Technicians take this skin off the back of a driverless vehicle to reach the battery. It is 600 mm wide with 130 mm corners, reaches 440 mm behind the middle and ends 220 mm above the floor. Distances run rearward from the middle, heights from the floor. At the middle it meets the front cover with a 0.2 mm gap. Each side is cut away to show the side panel behind it: from the top down to height 180 as far back as 124, sloping out to 162 at the top edge, and from below up to height 101 as far back as 250, sloping out to 298 at height 32.

A laser scanner must see out between heights 55 and 91, across the rear and 45 degrees round both corners; a separate sill closes the space below. A charging panel, 240 x 104 mm, is centred at height 156, with M3 screws at ±113 and ±45. Seen from behind, a speaker is on the left at 227, height 164, with M3 screws 48 mm either side, and a 19 mm switch on the right at 200, height 150. Corner lamps shine at height 200, from 10 to 84 degrees round from the rear. M4 screws hold each side at 96, heights 107 and 174. One per vehicle, 200 a year.

The scanner's slot decides the shape. It runs so far round the corners that a skin in one piece would hang together only at the sides. The cover therefore ends at height 91 across the rear, and the sill can be cut and rolled on its own and joined in afterwards. Below the slot's ends, the cover's sides still run down to 32 mm.

It is 1.5 mm sheet steel, laser-cut flat with its openings and then rolled at the corners. No mould is needed for 200 a year.

The 212 x 88 mm opening lets the charging panel lap it by 14 mm at the sides and 8 mm above and below. Four 4.2 mm holes take clinch nuts for its screws. Forty 3 mm holes let the speaker be heard, and a 19.2 mm hole takes the switch. Slots serve the lamps and let air out. The cut edges are broken by 0.3 mm, except at the clinch nuts' holes: these are drilled afterwards and stay sharp, so that the nuts grip.

The model, in CadQuery:

```python
"""Rear cover."""

import math
import cadquery as cq

SIDES = (1, -1)  # +x, -x: left, right as seen from behind
CLEAR = {3: 3.4, 4: 4.5, 5: 5.5, 6: 6.6, 8: 9.0}
CLINCH_HOLE = {3: 4.2, 4: 5.4}  # for self-clinching nuts
EDGE_BREAK = 0.3  # brushed on the cut edges; the holes for clinch nuts stay sharp


def four(x, y):
    """The corners of a rectangle about the origin."""
    return [(x, y), (-x, y), (-x, -y), (x, -y)]


BODY_L, BODY_W, BODY_R = 880, 600, 130
CORNER_X, CORNER_Y = BODY_W / 2 - BODY_R, BODY_L / 2 - BODY_R
BASE_Z = 32
SHELL_T, SHELL_TOP, SHELL_SEAM = 1.5, 220, 0.2
UPPER_NOTCH = [(-162, SHELL_TOP), (-124, 180), (124, 180), (162, SHELL_TOP)]
LOWER_NOTCH = [(-214, BASE_Z), (-170, 101), (250, 101), (298, BASE_Z)]
VENTS, VENT_Y, VENT_Z, VENT_STEP, VENT_L, VENT_W, VENT_LEAN = 6, 190, 196, 12, 22, 4.5, 50
LIGHT_Z, LIGHT_H, LIGHT_FROM, LIGHT_TO = 200, 14, 10, 84  # degrees round the corner from the end face
BAND_SCREW_Y, BAND_SCREW_Z = 96, (107, 174)
NICHE_Z = 55
NICHE_H = 36
NICHE_ANGLE = 45
BUTTON_HOLE = 19.2
CHARGE_Z = 156
CHARGE_R = 8
CHARGE_OPENING = (212, 88)
CHARGE_SCREWS = four(113, 45)  # about the middle of the opening
SPEAKER_Y, SPEAKER_Z, SPEAKER_SCREW_Y = 227, 164, 48
MAIN_SWITCH = (200, 150)


def on_corner(side, angle, z):
    """A place on the outside of a rounded corner, so many degrees from the end face."""
    out = (side * math.sin(math.radians(angle)), math.cos(math.radians(angle)), 0)
    origin = (side * CORNER_X + BODY_R * out[0], CORNER_Y + BODY_R * out[1], z)
    return cq.Plane(origin=origin, xDir=(0, 0, 1), normal=out)


def body(inset=0):
    """The body's plan, so far inside the covers' outer face, over the height of the covers."""
    return (
        cq.Workplane("XY", origin=(0, 0, BASE_Z))
        .rect(BODY_W - 2 * inset, BODY_L - 2 * inset)
        .extrude(SHELL_TOP - BASE_Z)
        .edges("|Z")
        .fillet(BODY_R - inset)
    )


def corner_window(side, start, stop, z, height):
    """A window through a rounded corner between two angles, its ends square to the wall."""
    return (
        cq.Workplane("YZ")
        .center(BODY_R, z)
        .rect(8 * SHELL_T, height)
        .revolve(stop - start, (-BODY_R, 0), (-BODY_R, -side))
        .rotate((0, 0, 0), (0, 0, 1), -side * start)
        .translate((side * CORNER_X, CORNER_Y, 0))
    )


def end_cover():
    """What the front and rear covers share: the side cut-outs, vents, light slots and side screw holes."""
    front = (
        cq.Workplane("XY")
        .box(2 * BODY_W, BODY_L, 2 * SHELL_TOP)
        .translate((0, SHELL_SEAM / 2 - BODY_L / 2, 0))
    )
    cover = body().cut(body(SHELL_T)).cut(front)

    sides = cq.Workplane("YZ")
    cover = (
        cover
        .cut(sides.polyline(UPPER_NOTCH).close().extrude(BODY_W, both=True))
        .cut(sides.polyline(LOWER_NOTCH).close().extrude(BODY_W, both=True))
        .cut(
            sides.pushPoints([(VENT_Y + k * VENT_STEP, VENT_Z) for k in range(VENTS)])
            .slot2D(VENT_L, VENT_W, VENT_LEAN)
            .extrude(BODY_W, both=True)
        )
        .cut(
            sides.pushPoints([(BAND_SCREW_Y, z) for z in BAND_SCREW_Z])
            .circle(CLEAR[5] / 2)
            .extrude(BODY_W, both=True)
        )
    )

    for side in SIDES:
        for angle in (LIGHT_FROM, LIGHT_TO):
            cover = cover.cut(
                cq.Workplane(on_corner(side, angle, LIGHT_Z)).circle(LIGHT_H / 2).extrude(-2 * SHELL_T)
            )
        cover = cover.cut(corner_window(side, LIGHT_FROM, LIGHT_TO, LIGHT_Z, LIGHT_H))
    return cover


def scanner_slot(bottom, top):
    """A slot across the rear face that runs on into both corners."""
    middle = (bottom + top) / 2
    slot = cq.Workplane("XY", origin=(0, BODY_L / 2, middle)).box(2 * CORNER_X, 8 * SHELL_T, top - bottom)
    for side in SIDES:
        slot = slot.union(corner_window(side, 0, NICHE_ANGLE, middle, top - bottom))
    return slot


def rear_cover_blank():
    charge = cq.Workplane("XZ", origin=(0, 0, CHARGE_Z))
    opening = charge.rect(*CHARGE_OPENING).extrude(-BODY_L).edges("|Y").fillet(CHARGE_R)
    nuts = charge.pushPoints(CHARGE_SCREWS).circle(CLINCH_HOLE[3] / 2).extrude(-BODY_L)

    speaker = cq.Workplane("YZ", origin=(0, SPEAKER_Y, SPEAKER_Z))
    grille = speaker.rarray(6, 6, 8, 5).circle(SHELL_T).extrude(BODY_W)
    speaker_screws = (
        speaker.pushPoints([(e * SPEAKER_SCREW_Y, 0) for e in SIDES]).circle(CLEAR[3] / 2).extrude(BODY_W)
    )
    switch = cq.Workplane("YZ").center(*MAIN_SWITCH).circle(BUTTON_HOLE / 2).extrude(-BODY_W)

    return (
        end_cover()
        .cut(opening)
        .cut(scanner_slot(0, NICHE_Z + NICHE_H))
        .cut(grille)
        .cut(speaker_screws)
        .cut(switch)
        .cut(nuts)
    )


def drilled(edge):
    return edge.geomType() == "CIRCLE" and math.isclose(2 * edge.radius(), CLINCH_HOLE[3], abs_tol=1e-6)


def across(edge):
    """Whether an edge runs through the thickness of the sheet."""
    return edge.Length() < 2 * SHELL_T


def tangent(edge):
    """Whether an edge is where a flat wall runs into a rounded corner."""
    centre = edge.Center()
    return edge.geomType() == "LINE" and (
        math.isclose(abs(centre.x), CORNER_X, abs_tol=1e-4) or math.isclose(centre.y, CORNER_Y, abs_tol=1e-4)
    )


result = (
    rear_cover_blank()
    .edges()
    .filter(lambda edge: not (across(edge) or tangent(edge) or drilled(edge)))
    .chamfer(EDGE_BREAK)
)
```
